Four fingers of a prosthetic hand swing together about one knuckle axis. Positions are along that axis from the hand's middle, positive toward the thumb side.
- Drive: a servo horn with an 8 mm hub from 28.9 to 33.4 mm; its arm is 2.2 mm thick, with an M2 screw 9 mm out toward the fingertips. The servo's 4.8 mm spline reaches 32.2 mm and its gear tower, 12.6 mm across, 28.4 mm. The servo is already fitted when the fingers go on from the front; the horn follows from outside.
- Far bearing: a bush pressed into a 6 mm bore, 4.5 mm long, starting at -27.5 mm; its flange, 8 mm across and 0.7 mm thick, lies toward the palm; behind it a 7 mm pin head.
- Palm between them: from -26.4 mm, the face of its pivot post, to 24.7 mm, the top of the servo's case; up to 14.2 mm from the axis. Beside the gear tower, 8.5 mm from the axis toward the wrist, a boss 9 mm across reaches 26.7 mm.
- Soft skin outside, shaped like a half-closed hand; index tip 83 mm from the axis.
- Motion: -18° to 80°. Loads: 5 N of payload at 43 mm; 1.0 N·m at stall.
- 50 a year.

The fingers never move against each other, so they are one piece, and no joints or tendons need adjusting. PA12 powder printing gives the curved shapes without a mould. Only the bush's bore is reamed afterwards, to 6 mm. Printed at that finished size, it would leave the reamer nothing sure to cut: powder printing can miss by 0.3 mm, and in a wide bore the bush is loose. So the bore is printed at 5.6 mm; even if it comes out at 5.9 mm, the reamer still has 0.1 mm to cut.

A bridge joins the finger roots and fills the skin as a palm pad. A cheek at each end reaches back to the axis. Between the cheeks a 14.8 mm radius clears the palm by 0.6 mm.

The drive cheek has a slot 5.6 mm wide, open toward the wrist, so it slides over the fitted spline. The horn then drops into a 2.2 mm recess and carries the torque by its shape, with a threaded insert under its arm screw.

The fingers are solid. At stall the index tip sees 1.0 / 0.083 = 12 N. On its root, about 14 by 17 mm, that bends with only 1.6 MPa.

The part in build123d (millimetres):

```python
"""Finger unit. Z = 0 is the hand's middle, with Z toward the thumb side; the knuckle axis stands at X = -2.5, Y = 99.
The fingers point toward +Y, and the back of the hand lies toward +X."""

import functools
import math
from build123d import *

GLOVE_WALL, GLOVE_PLAY, CUFF_Y = 1.2, 0.1, 0.6
PALM_ROWS = [(CUFF_Y, -19.5, 19, 25, 2.2), (13, -21, 22, 25, 2.2), (27, -23, 23.5, 26, 2.3), (45, -25, 20, 29, 2.4), (64, -26, 20, 32.5, 2.5),
             (83, -23.5, 19, 35.5, 2.6), (99, -20, 19.5, 36.5, 2.7), (109, -18.5, 18, 36.5, 2.8), (117.5, -15, 15, 36, 3)]
ACROSS = (0.92, 0.73, 0.49, 0.245, 0, -0.245, -0.49, -0.73, -0.92)  # flanks and middles of the four fingers, as parts of the half breadth
KNUCKLE_ROWS, KNUCKLE_RISE = (6, 7), 0.6
WEBS = [(-2, 120.5, 17.5), (2, 121, -0.5), (0.5, 120, -18.5)]
FINGERS = {
    "index": [(-6.5, 130, 26.5, 19.5, 16.5), (-7, 139, 26.5, 18, 16.5), (-9.5, 147, 26.5, 17.5, 17), (-15.5, 155, 26, 16, 15.5),
              (-21.5, 163, 25.5, 15, 15), (-26, 170.5, 25, 11.5, 13.5), (-29.5, 177, 25)],
    "middle": [(3.5, 130, 8.5, 19.5, 16.5), (4.5, 138, 8.5, 18.5, 16.5), (3.5, 146, 8.5, 19, 17), (-4.5, 154.5, 8.5, 16.5, 16),
               (-14.5, 161.5, 8.5, 15, 15), (-25, 168, 8.5, 12, 13.5), (-31.5, 172, 8.5)],
    "ring": [(2, 129.5, -9.5, 18.5, 16), (2.5, 137, -10, 17.5, 16), (1.5, 145, -10.5, 17.5, 16.5), (-3.5, 153, -11, 15.5, 15),
             (-10, 160.5, -11.5, 14, 14), (-16.5, 167, -11.5, 11.5, 12.5), (-21, 171.5, -11.5)],
    "little": [(-1, 127.5, -27.5, 17.5, 15.5), (-0.5, 133.5, -28.5, 16, 15), (-0.5, 139.5, -29, 15.5, 15), (-2.5, 145.5, -29, 14.5, 14),
               (-5.5, 151, -29, 13, 13), (-8.5, 156, -28.5, 10.5, 11.5), (-11.5, 160.5, -28)]}
THUMB_Z = 13
THUMB_ROWS = [(-36, 50, -32, 96, 31), (-48.5, 65.5, -41, 94.5, 26), (-60.5, 80, -50, 98, 22), (-70, 92, -56.5, 105, 21),
              (-74, 103, -62, 112.5, 19), (-77.5, 111.5, -69, 118, 16), (-77, 119.5)]
THUMB_ROOT = (2, 6, 15, 19)  # first and last palm row, first and last column that the ball of the thumb grows from
THUMB_PAD, THUMB_PAD_ROW = 0.6, 3  # from this row on the thumb's pad is flattened; 1 would be round
EAR_Z = 20
TOWER_D = 12.6
SPLINE_D = 4.8
HORN_HUB, HORN_Z0, HORN_Z1, HORN_T, HORN_ARM, HORN_TIP, HORN_PLAY = 8, 30.7, 35.2, 2.2, 9, 6, 0.15
CHEEK_R, CHEEK_Z0, SEAT_Z1 = 8, 27.2, HORN_Z1 + 1
SWING_R = 14.8
KNUCKLE_X = -2.5
KNUCKLE_Y = 99
FINGER_SERVO_Z = -1.8
PIN_HEAD = 7
BUSH_D, BUSH_REAMING = 6, 0.4  # the bush's bore is printed so much narrower, and reamed to size
BUSH_L = 4.5
BUSH_FLANGE_T = 0.7
END_PLAY = 0.4
PIN_SHOULDER = BUSH_L + BUSH_FLANGE_T + 2 * END_PLAY
KNUCKLE_POST_Z = -26.4
BRIDGE = [(-10.4, 100), (-11, 105), (-22, 111), (-22, 126), (-45, 150), (-45, 185), (22, 185), (22, 128), (8.5, 116), (5.4, 100)]
CUT = Mode.SUBTRACT
FINGER_SERVO = Plane((KNUCKLE_X, KNUCKLE_Y, FINGER_SERVO_Z), (0, -1, 0), (0, 0, 1))
FINGER_HORN = FINGER_SERVO.location
FINGER_PIVOT = Pos(KNUCKLE_X, KNUCKLE_Y, KNUCKLE_POST_Z) * Rot(180, 0, 0)


def block(x0, x1, y0, y1, z0, z1):
    return Solid.make_box(x1 - x0, y1 - y0, z1 - z0, Plane((x0, y0, z0)))


def rod(d, z0, z1, x=0, y=0):
    return Solid.make_cylinder(d / 2, z1 - z0, Plane((x, y, z0)))


def palm_ring(y, x0, x1, half, fullness, inset=0, knuckles=0):
    def at(u, side, rise=0):
        return Vector((x0 + x1) / 2 + side * ((x1 - x0) / 2 - inset) * (1 - abs(u) ** fullness) ** (1 / fullness) + rise, y, u * (half - inset))
    return [at(1, 0), *(at(u, 1, knuckles * (1 if k % 2 else -1)) for k, u in enumerate(ACROSS)), at(-1, 0), *(at(u, -1) for u in ACROSS[::-1])]


def finger_rings(rows):
    rings = []
    for k, (x, y, z, thick, wide) in enumerate(rows[:-1]):
        along = Vector(rows[k + 1][:2]) - Vector(rows[k - 1][:2]) if k else Vector(0, 1)
        back = along.normalized().cross(Vector(0, 0, 1))
        rings.append([Vector(x, y, z + wide / 2 * math.cos(t)) + back * (thick / 2 * math.sin(t)) for t in (i * math.pi / 4 for i in range(8))])
    return rings


def thumb_rings():
    def across(t, row):
        return -abs(math.cos(t)) ** THUMB_PAD if row >= THUMB_PAD_ROW and math.cos(t) < 0 else math.cos(t)
    return [[Vector((xa + xb) / 2, (ya + yb) / 2, THUMB_Z + wide / 2 * math.sin(t)) + Vector(xa - xb, ya - yb) * (across(t, row) / 2)
             for t in (i * math.pi / 8 for i in range(16))] for row, (xa, ya, xb, yb, wide) in enumerate(THUMB_ROWS[:-1])]


def control_net(points, quads):
    """Corner, edge and inner poles of the bicubic patches over a cage of quads."""
    fans, inner, beside, rim = {}, {}, {}, {}
    turns = [q[i:] + q[:i] for q in quads for i in range(4)]
    for turn in turns:
        fans.setdefault(turn[0], []).append(turn)
    sides = {turn[:2] for turn in turns}
    for v, a in (side for side in sides if side[::-1] not in sides):
        rim.setdefault(v, []).append(a)
        rim.setdefault(a, []).append(v)
    for v, a, d, b in turns:
        n = 4 if v in rim else len(fans[v])
        inner[v, a] = (points[v] * n + (points[a] + points[b]) * 2 + points[d]) / (n + 5)
        for other in (a, b):
            beside.setdefault((v, other), []).append(inner[v, a])
    edge = {(v, a): (p[0] + p[1]) / 2 if len(p) == 2 else (points[v] * 2 + points[a]) / 3 for (v, a), p in beside.items()}
    round_about = {v: [edge[v, a] for a in rim[v]] if v in rim else [inner[t[:2]] for t in fans[v]] for v in fans}
    return {v: sum(p, Vector()) / len(p) for v, p in round_about.items()}, edge, inner


def pulled_through(points, aims, quads):
    """The cage, moved until its skin passes through the aims."""
    for _ in range(4):
        corner = control_net(points, quads)[0]
        points = [p + (aims[v] - corner[v]) * 1.3 if v in aims else p for v, p in enumerate(points)]
    return points


@functools.cache
def hand_cage():
    points, quads = [], []

    def named(ring):
        points.extend(Vector(p) for p in ring)
        return list(range(len(points) - len(ring), len(points)))

    def tube(first, rings, tip=None):
        rows = [first, *map(named, rings)]
        quads.extend((a[i - 1], a[i], b[i], b[i - 1]) for a, b in zip(rows, rows[1:]) for i in range(len(a)))
        if tip:
            last, (pole,) = rows[-1], named([tip])
            quads.extend((last[i - 2], last[i - 1], last[i], pole) for i in range(0, len(last), 2))
        return rows

    rings = [palm_ring(*row, knuckles=KNUCKLE_RISE * (k in KNUCKLE_ROWS)) for k, row in enumerate(PALM_ROWS)]
    palm = tube(named(rings[0]), rings[1:])
    top = palm[-1]
    flanks = [top[0], *named(WEBS), top[10]]
    for k, rows in enumerate(FINGERS.values()):
        tube([flanks[k], *top[2 * k + 1:2 * k + 4], flanks[k + 1], *top[17 - 2 * k:20 - 2 * k]], finger_rings(rows), rows[-1])
    r0, r1, c0, c1 = THUMB_ROOT
    root = {v for row in palm[r0:r1 + 1] for v in row[c0:c1 + 1]}
    quads[:] = [q for q in quads if not root.issuperset(q)]
    loop = [*palm[r0][c0:c1], *(row[c1] for row in palm[r0:r1]), *palm[r1][c1:c0:-1], *(row[c0] for row in palm[r1:r0:-1])]
    thumb = tube(loop[2:] + loop[:2], thumb_rings(), (*THUMB_ROWS[-1], THUMB_Z))
    blends = root.union(thumb[1], top)  # the skin rounds these off instead of passing through them
    return pulled_through(points, {v: p for v, p in enumerate(points) if v not in blends}, quads), quads, palm[0]


@functools.cache
def hand_skin(inset):
    """The skin's faces, so far inside the glove's outside, and the wire round its cuff."""
    points, quads, cuff = hand_cage()
    corner, edge, inner = control_net(points, quads)
    if inset:
        normal = dict.fromkeys(corner, Vector())
        for v, a, _, b in (q[i:] + q[:i] for q in quads for i in range(4)):
            normal[v] += (edge[v, a] - corner[v]).cross(edge[v, b] - corner[v])
        normal = {v: Vector(n.X, 0 if v in cuff else n.Y, n.Z).normalized() for v, n in normal.items()}
        points = [p - normal[v] * inset if v in normal else p for v, p in enumerate(points)]
        corner, edge, inner = control_net(pulled_through(points, {v: p - normal[v] * inset for v, p in corner.items()}, quads), quads)
    faces = [Face.make_bezier_surface([[corner[a], edge[a, d], edge[d, a], corner[d]], [edge[a, b], inner[a, b], inner[d, a], edge[d, c]],
                                       [edge[b, a], inner[b, c], inner[c, d], edge[c, d]], [corner[b], edge[b, c], edge[c, b], corner[c]]]) for a, b, c, d in quads]
    return faces, Wire([f.edges().sort_by(Axis.Y)[0] for f in faces[:len(cuff)]])


@functools.cache
def hand_form(inset):
    faces, cuff = hand_skin(inset)
    return Solid(Shell([*faces, Face(cuff)]))


def horn_outline(play=0):
    with BuildSketch() as outline:
        Circle(HORN_HUB / 2 + play)
        with Locations((-HORN_ARM, 0)):
            Circle(HORN_TIP / 2 + play)
        make_hull()
    return outline.sketch


def insert_hole(thread, depth):
    """For a heat-set insert that goes in from Z = 0, with a lead-in."""
    return rod(thread + 1, -depth, 0).fuse(Solid.make_cone(thread / 2 + 0.5, thread / 2 + 0.8, 0.3, Plane((0, 0, -0.3))))


@functools.cache
def horn_seat(slot_top=SEAT_Z1):
    """What a digit leaves free for its horn, the horn's screw and the servo's gear tower, and the slot that lets the spline in."""
    with BuildPart() as seat:
        with BuildSketch(Plane.XY.offset(HORN_Z1 - HORN_T)):
            add(horn_outline(HORN_PLAY))
        extrude(amount=SEAT_Z1 - HORN_Z1 + HORN_T)
        add(rod(HORN_HUB + 2 * HORN_PLAY, HORN_Z0 - 1, HORN_Z1))
        add(block(0, CHEEK_R + 1, -SPLINE_D / 2 - 0.4, SPLINE_D / 2 + 0.4, HORN_Z0 - 1, slot_top))
        add(block(-TOWER_D / 2 - 0.4, 15, -15, 15, EAR_Z, HORN_Z0))
        add(Pos(-HORN_ARM, 0, HORN_Z1 - HORN_T) * insert_hole(2, 4.5))
    return seat.part


def bush_seat():
    """Bore for a pivot bush, and room for the pin's head; Z = 0 is the face of the post."""
    return [rod(BUSH_D - BUSH_REAMING, 0, PIN_SHOULDER), rod(PIN_HEAD + 1, PIN_SHOULDER - END_PLAY, PIN_SHOULDER + 10)]


@functools.cache
def make_finger_unit():
    """Four fixed, curved fingers on a bridge, with a cheek at each end."""
    inner_cheek = KNUCKLE_POST_Z - END_PLAY - BUSH_FLANGE_T
    with BuildPart() as unit:
        with BuildSketch(Plane.XY.offset(FINGER_SERVO_Z + HORN_Z1)):
            Polygon(*BRIDGE[::-1], align=None)
            with Locations((KNUCKLE_X, KNUCKLE_Y)):
                Circle(CHEEK_R)
        extrude(amount=-80)
        add(hand_form(GLOVE_WALL + GLOVE_PLAY), clean=False, mode=Mode.INTERSECT)
        add(rod(2 * SWING_R, inner_cheek, FINGER_SERVO_Z + CHEEK_Z0, KNUCKLE_X, KNUCKLE_Y), clean=False, mode=CUT)
        add([FINGER_HORN * horn_seat(), *(FINGER_PIVOT * hole for hole in bush_seat())], clean=False, mode=CUT)
    return unit.part


result = make_finger_unit()
```
